This part cools four rectifier diodes in a car alternator and carries their 85 A to the output stud; it is live and sheds about 80 W into air moving along Z at 10 m/s and up to 100 °C. Measure from the midpoint between two mounting axes at X = ±38, with Z = 0 on the back of a terminal board and Y toward the free side, where there is room to Y = 36. The diodes, 8.5 x 10 mm, are soldered with bases at Y = 8.5, X = ±7 and ±21, Z = 4.8 to 14.8. At X = -38 a stud with a knurl, rolled on an 8.25 mm blank to about 8.45 mm over its crests, is pressed in and its 13 mm shoulder bears at Z = 0 with 8.1 kN and 13 Nm, against a spacer at Z = 6; at X = 38 a 10.4 mm plastic tube passes through to a spacer at Z = 8. Earthed lugs (Z = 11 to 18, radius 7.5 about X = ±38, Y = 1.25) and an earthed bracket at Z = 18 need 1.2 mm of air. Yearly need: 200,000.

Eighty watts in moving air calls for many thin fins, and at this volume they come from a die. I choose A380, pressure die cast and nickel plated so that the diodes solder on.

Twenty-one fins stand 18 mm high at 3.5 pitch. They are 1 mm at the tip and 1.9 at the foot, from 1.5° of draft, which leaves 1.6 mm for air at the narrowest. Two pads between fins give the ejectors a place to push. The 6.5 mm base spreads the heat and has four seats, 0.5 deep, that locate the diodes.

The comb ends at Z = 16, 2 mm from the bracket. Toward its ends the base slopes away at 15°, because a flat one would run into the earthed lugs; 2 mm remains.

The stud's lug is 6 thick with an 8.2 bore for the knurl, and the other is 8 thick with 10.7 round the tube. A 0.4 chamfer at Z = 0 takes the burr that the knurl raises. The shoulder presses on 65 mm² at 124 MPa.

The part in CadQuery (millimetres):

```python
"""Positive sink."""

from math import acos, atan2, cos, hypot, radians, sin, tan
import cadquery as cq

AXIS = 38                                   # each axis from the middle of the bar
LUG_D, LUG_FROM, LUG_TO = 15, 11, 18        # the negative lugs sit on the bracket at LUG_TO; only the stud passes that plane
STUD_SPACER_T = 5
EYE_SPACER_T = 3
STUD_BORE, LINED_BORE = 8.2, 10.7           # for the stud's knurl, and round the plastic tube
LEAD_IN = 0.2
DRAFT = 1
FIN_PITCH = 2.5
FIN_TIP = 1
FIN_FROM = 2
TIP_R = 0.3
ROOT_R = 0.5
POSITIVE_UNDER, POSITIVE_BASE_T, POSITIVE_FIN_H, POSITIVE_DRAFT = 8, 6.5, 18, 1.5   # only air cools it
POSITIVE_FINS, POSITIVE_PITCH, POSITIVE_CORNER = 21, 3.5, 4
POSITIVE_TO = LUG_TO - 2                    # the live sink stands back from the earthed bracket
END_SLOPE = 15                              # and its base falls away under the earthed lugs
ARM_FROM = 10.5 * FIN_PITCH
POSITIVE_ARM = (ARM_FROM, POSITIVE_UNDER), (POSITIVE_FINS // 2 * POSITIVE_PITCH, POSITIVE_UNDER + POSITIVE_BASE_T)
PAD_AT, PAD_Z, PAD_L = 4.5, 9, 6.5          # the ejector pads stand PAD_AT pitches from the middle
PIN_D, PIN_DEEP = 2.8, 0.1                  # the ejector's mark on each pad
STATION = 14
STATIONS = [k * STATION for k in (1.5, 0.5, -0.5, -1.5)]
BLOCK_W = 8.5
BLOCK_L = 10
BLOCK_Z = 9.8
SEAT_DEEP, SEAT_PLAY = 0.5, 0.25


def lean(depth, draft=DRAFT):
    return depth * tan(radians(draft))


def level(y):
    """A plane square to the fins' height; its own x runs along Z, its y along X."""
    return cq.Workplane("ZX", origin=(0, y, 0))


def lug_tangent(x, y, turn):
    """Where a line from (x, y) touches the lug's round at +AXIS."""
    angle = atan2(y, x - AXIS) + turn * acos(LUG_D / 2 / hypot(x - AXIS, y))
    return AXIS + LUG_D / 2 * cos(angle), LUG_D / 2 * sin(angle)


def lug(arm, side, start, end, bore):
    """A round, bored lug with the arm that ties it to the base."""
    low, high = arm
    outline = [low, lug_tangent(*low, 1), (AXIS, -LUG_D / 2), lug_tangent(*high, -1), high]
    low, touch_low, bottom, touch_high, high = [(side * x, y) for x, y in outline]
    return (
        cq.Workplane("XY", origin=(0, 0, start))
        .moveTo(*low)
        .lineTo(*touch_low)
        .threePointArc(bottom, touch_high)
        .lineTo(*high)
        .close()
        .moveTo(side * AXIS, 0)
        .circle(bore / 2)
        .extrude(end - start)
    )


def finned_base(under, base_t, fins, pitch, fin_h, fin_to, draft, corner):
    """A base with four diode seats on one side, and fins and two ejector pads on the other."""
    high, pads = base_t + fin_h, [(PAD_Z, side * PAD_AT * pitch) for side in (1, -1)]
    foot = FIN_TIP + 2 * lean(high, draft)
    root = FIN_TIP + 2 * lean(fin_h, draft)

    comb = []
    for k in range(fins):
        x = (k - (fins - 1) / 2) * pitch
        comb += [
            (x - root / 2, under + base_t),
            (x - FIN_TIP / 2, under + high),
            (x + FIN_TIP / 2, under + high),
            (x + root / 2, under + base_t),
        ]
    end = (fins - 1) / 2 * pitch + foot / 2
    comb[0], comb[-1] = (-end, under), (end, under)     # the outer flanks run down to the underside
    body = (
        cq.Workplane("XY")
        .polyline(comb)
        .close()
        .extrude(fin_to)
        .edges("|Z")
        .edges(">>Y[1]")
        .fillet(ROOT_R)
        .edges("|Z and >Y")
        .fillet(TIP_R)
    )

    pad = level(under).pushPoints(pads).rect(PAD_L, pitch + foot - FIN_TIP).extrude(high, taper=draft)
    gap_ends = (        # the gap ends round at each side of a pad
        level(under)
        .pushPoints([(z + side * PAD_L / 2, x) for z, x in pads for side in (1, -1)])
        .circle((pitch - foot + TIP_R) / 2)
        .extrude(high, taper=-draft)
    )
    body = body.union(pad.cut(gap_ends))

    flank = (
        cq.Workplane("ZY", origin=(AXIS, 0, 0))
        .polyline([
            (FIN_FROM, under),
            (fin_to, under),
            (fin_to - lean(high), under + high),
            (FIN_FROM + lean(high), under + high),
        ])
        .close()
        .extrude(2 * AXIS)
        .edges("|X and >Y")
        .edges("<Z")
        .fillet(corner)
    )
    body = body.intersect(flank)

    marks = level(under + high).pushPoints(pads).circle(PIN_D / 2).extrude(-PIN_DEEP)     # ejector marks
    seats = (
        level(under)
        .pushPoints([(BLOCK_Z, x) for x in STATIONS])
        .rect(BLOCK_L + 2 * SEAT_PLAY - 2 * ROOT_R, BLOCK_W + 2 * SEAT_PLAY - 2 * ROOT_R)
        .offset2D(ROOT_R)
        .extrude(SEAT_DEEP, taper=10)
    )
    return body.cut(marks).cut(seats)


POSITIVE_LUGS = [(1, 0, LUG_FROM - EYE_SPACER_T, LINED_BORE), (-1, 0, LUG_FROM - STUD_SPACER_T, STUD_BORE)]
SLOPE_END = AXIS, POSITIVE_UNDER + lean(AXIS - ARM_FROM, END_SLOPE)

part = finned_base(POSITIVE_UNDER, POSITIVE_BASE_T, POSITIVE_FINS, POSITIVE_PITCH, POSITIVE_FIN_H, POSITIVE_TO, POSITIVE_DRAFT, POSITIVE_CORNER)

slope = (
    cq.Workplane("XY")
    .polyline([(ARM_FROM, POSITIVE_UNDER), (AXIS, POSITIVE_UNDER), SLOPE_END])
    .close()
    .extrude(POSITIVE_TO)
)
part = part.cut(slope).cut(slope.mirror("YZ"))

for place in POSITIVE_LUGS:
    part = part.union(lug(POSITIVE_ARM, *place))

# room for the burr that the stud's knurl raises
result = part.faces("<Z").edges().filter(lambda edge: edge.IsClosed()).chamfer(2 * LEAD_IN)
```
